A small hand valve for rough vacuum seals its stem with a soft PTFE packing. One of these rings lies below the packing and one above, to press it evenly and stop it creeping out.

Datum: the floor of the packing's bore.

- Bore: 11 mm diameter, 8 mm deep. Its floor has an 8 mm hole.
- Stem: 6 mm diameter; it turns and slides 4 mm.
- Packing: 5 mm long.
- The nut's pressing face starts 10 mm above the floor and can be tightened down to 8 mm. Its hole is 6.3 mm.
- When the valve is fully open, an 8 mm collar on the stem pushes up on the lower ring with about 200 N.
- It meets air, nitrogen and water vapour, and stays cool.
- Two valves per oven: 1,600 rings a year.

Packing and two rings must fill 10 mm, so each ring is 2.5 mm thick. Both places can take the same ring, which keeps it to one part.

The bore is reamed to 6.1 mm, 0.05 mm clear of the stem all round. The outside is 10.9 mm, with the same clearance in the valve. These narrow gaps keep the PTFE from creeping past, yet the upper ring can follow the nut down by 2 mm as the packing wears.

Free-cutting C360 brass suits water vapour and runs against a steel stem without seizing. The ring is turned, reamed and parted from bar.

The stem's collar bears on about 21 mm² of the lower ring, so 200 N gives under 10 MPa. The ring spreads this over its full face, and the packing sees about 3 MPa.

The part in build123d (millimetres):

```python
"""Gland ring."""

from build123d import *

BOX_D = 11
STEM_D = 6
GLAND_T = 2.5
GLAND_BORE = STEM_D + 0.1
UP = (Align.CENTER, Align.CENTER, Align.MIN)
CUT = Mode.SUBTRACT


def disc(d, z0, z1, at=((0, 0),), mode=Mode.ADD):
    with Locations(*[(x, y, z0) for x, y in at]):
        Cylinder(d / 2, z1 - z0, align=UP, mode=mode)


def bore(d, z0, z1, at=((0, 0),)):
    disc(d, z0, z1, at, CUT)


outside = BOX_D - 0.1
inside = GLAND_BORE
length = GLAND_T
edge = 0

with BuildPart() as sleeve:
    disc(outside, 0, length)
    bore(inside, 0, length)
    if edge:
        chamfer(sleeve.faces().sort_by(Axis.Z)[-1].edges(), edge)

result = sleeve.part
```
